A pool robot's filter lid hinges on two of these, 40,000 a year. The hinge sits inside the body, ahead of the seam, so the arm has to get round the body's edge.

Take the hinge axis as datum: a 4 mm steel pin in a fork 10.4 wide. The lid's two screw bosses for ST 2.9 × 16 screws face down, 1.5 below the axis, 48 and 68 behind it. The body's fixed edge lies 26 behind and 7 below the axis; it is the lower front edge of a wall whose rear face lies 29.7 behind the axis at the bottom and 29.2 behind at the top, 9.4 above the axis; the gap in the ledge there is 12 wide. The lid must swing 100 degrees, and the arm should then stop on that edge. More than 42 behind the axis, stay less than 14 below it, because the basket and its folded bail are there.

Worst load is 8.3 N vertically per arm, with the machine upside down and its basket full. Pool water and sun-warmed air.

The arm must pass below a fixed edge and still swing 100 degrees, so it is a swan neck around the hinge axis. The neck's mean radius is 36.5 and its width 9.5. Its inside runs at 31.7. The edge lies 26.9 from the axis, but the top rear corner of its wall lies 30.7 from it, so they clear by only 1 mm during the swing.

A straight spoke joins the neck to the pin's boss. It is set at the angle at which its flank meets the edge at 100 degrees, so no separate stop is needed.

The neck is 4.4 thick. At its farthest point the load bends it with 8.3 × 36.5 = 303 N mm, or under 5 MPa. Glass-filled PBT keeps its size in water.

The pin's boss is 10 wide for the fork. The foot carries two 9 mm high screw sleeves. The flat shape parts in its own plane, with a slide for the screw holes.

The model, in build123d:

```python
"""Hinge arm. Swan neck about the hinge's axis, which is z here; x points forward and y up, with the lid closed."""

from math import asin, atan2, cos, degrees, hypot, radians, sin, sqrt, tan
from build123d import *

DRAFT = 0.6
SIDES = (1, -1)
CLEAR_S = 3.2


def polar(radius, angle, about=(0, 0)):
    return about[0] + radius * cos(radians(angle)), about[1] + radius * sin(radians(angle))


WALL = 3.4
CROWN_R = 1400
CROWN_Y = 30
SHOULDER_Z = 224
SEAM_Y, SEAM_GAP, LID_DROP = -16, 1.8, 13
HINGE, HINGE_X, LID_OPENS, NECK_R, NECK_W, NECK_T = (14, 211), 88, 100, 36.5, 9.5, 4.4
ARM_Z, ARM_YS, ARM_FOOT = 209.5, (-34, -54), 9


def slope(angle):
    return tan(radians(angle))


def poly(points, r=0):
    """A polygon; r rounds all corners, or a third number in a point rounds that one."""
    face = Face(Wire.make_polygon([(*p[:2], 0) for p in points]))
    for p in points:
        if radius := (p[2] if len(p) > 2 else r):
            face = face.fillet_2d(radius, [face.vertices().sort_by_distance((*p[:2], 0))[0]])
    return face


def rect(x0, x1, y0, y1, r=0):
    x0, x1, y0, y1 = min(x0, x1), max(x0, x1), min(y0, y1), max(y0, y1)
    return poly([(x0, y0), (x1, y0), (x1, y1), (x0, y1)], r)


def block(face, z0, z1, draft=DRAFT, on=Plane.XY):
    """The outline at its full size on level z0, drawn to level z1 and narrowing by the draft."""
    face = face if face.normal_at().Z > 0 else -face
    way = (0, 0, abs(z1 - z0))
    solid = Solid.extrude_taper(face, way, draft) if draft else Solid.extrude(face, way)
    return on.location * Pos(0, 0, z0) * (solid if z1 > z0 else solid.mirror(Plane.XY))


def peg(d, z0, z1, at=(0, 0), draft=DRAFT, on=Plane.XY):
    """A round boss or hole of diameter d on level z0, narrowing by the draft to level z1."""
    h = abs(z1 - z0)
    base = Plane(on.from_local_coords((*at, z0)), on.x_dir, on.z_dir * (1 if z1 > z0 else -1))
    return Solid.make_cone(d / 2, d / 2 - h * slope(draft), h, base) if draft else Solid.make_cylinder(d / 2, h, base)


def bore(d, z0, z1, at=(0, 0), on=Plane.XY):
    return peg(d, z0, z1, at, 0, on)


def cut(*solids):
    add(list(solids), mode=Mode.SUBTRACT)


REARWARD = Plane.XZ  # outlines in (x, z), levels in -y


def shoulder_z(x, y, inset=0):
    return SHOULDER_Z - CROWN_R + sqrt((CROWN_R - inset) ** 2 - x**2 - (y - CROWN_Y) ** 2)


STEP_EDGE = (SEAM_Y + SEAM_GAP / 2 + WALL - 0.3 - HINGE[0], shoulder_z(HINGE_X + NECK_T / 2, SEAM_Y + 3.5, LID_DROP + WALL) - HINGE[1])
SPOKE = 360 + degrees(atan2(STEP_EDGE[1], STEP_EDGE[0]) + asin(NECK_W / 2 / hypot(*STEP_EDGE))) + LID_OPENS

foot, toe, outer, inner = ARM_Z - HINGE[1], ARM_YS[1] - HINGE[0] - 5, NECK_R + NECK_W / 2, NECK_R - NECK_W / 2
with BuildPart() as arm:
    with BuildSketch() as neck:
        Circle(outer)
        Circle(inner, mode=Mode.SUBTRACT)
        Polygon((0, foot), (-60, foot), (-60, -60), polar(80, SPOKE), (0, 0), align=None, mode=Mode.INTERSECT)
        with Locations(polar(outer / 2 - 0.2, SPOKE)):
            Rectangle(outer - 0.4, NECK_W, rotation=SPOKE)
    for s in SIDES:
        extrude(neck.sketch, amount=s * NECK_T / 2)
        add([peg(8.2, 0, s * 5), block(rect(toe, -NECK_R - 1, foot - 2.5, foot + 0.02), 0, s * 5, 0.5)])
        add(block(poly([(toe + 5, foot - 1), (toe + 5, foot - ARM_FOOT), (-outer - 3.5, foot - ARM_FOOT), polar(outer - 1, 212), (-NECK_R, foot - 1)]), 0, s * NECK_T / 2, 0))
    add([bore(7.4, -foot, ARM_FOOT - foot, (y - HINGE[0], 0), REARWARD) for y in ARM_YS])
    cut(bore(4.2, -5, 5), *(bore(CLEAR_S, -foot - 1, -foot + ARM_FOOT + 1, (y - HINGE[0], 0), REARWARD) for y in ARM_YS))

result = arm.part
```
